Two bars under an oven stack, 310 kg when loaded, take its castors, one bar along each side. Measured back from the front castor's axis, the casing's 1.2 floor begins at 22 and the rear castor's axis is at 570. The castors have M12 stems 10 long, and their wheels trail 25 in any direction. On an uneven floor two castors may carry the whole weight, 1,520 N each. The floor below is mopped daily. Yearly need: 600.

The front castor stands ahead of the casing, so the bar is a cantilever there. The worst case has the wheel trailing forward: 1,520 N acts 25 + 22 = 47 from the casing's edge and makes 71 Nm. A flat of 60 x 8 has a section modulus of 60 x 8² / 6 = 640 mm³, so it sees 112 MPa, about half the yield of 304. At 5 thick the same load would give 286 MPa and bend it.

The 8 also gives the M12 stem its thread, with no nut to reach for. The stem then stands 2 proud on top, which the parts above must clear.

I choose 304 because of the wet floor. The bar is stock flat, sawn to 620, so it ends 25 past each castor's axis; two holes are drilled and tapped. It is welded along the casing's floor.

The model, in FreeCAD:

```python
"""Base rail. A flat bar under each side, tapped M12; it carries the front castor out ahead of the casing.

y runs to the rear, with the front castor's axis at y = 50; z = 0 is the bar's top.
"""

import FreeCAD as App
import Part
from FreeCAD import Vector

CASTOR_STEM = 12
CASTOR_Y = (50, 620)
BASE_W, BASE_T, BASE_Y = 60, 8, (CASTOR_Y[0] - 25, CASTOR_Y[1] + 25)

rail = Part.makeBox(
    BASE_W, BASE_Y[1] - BASE_Y[0], BASE_T, Vector(-BASE_W / 2, BASE_Y[0], -BASE_T)
)
stems = [
    Part.makeCylinder(CASTOR_STEM / 2, BASE_T, Vector(0, y, -BASE_T)) for y in CASTOR_Y
]

result = rail.cut(stems)
Part.show(result)
```
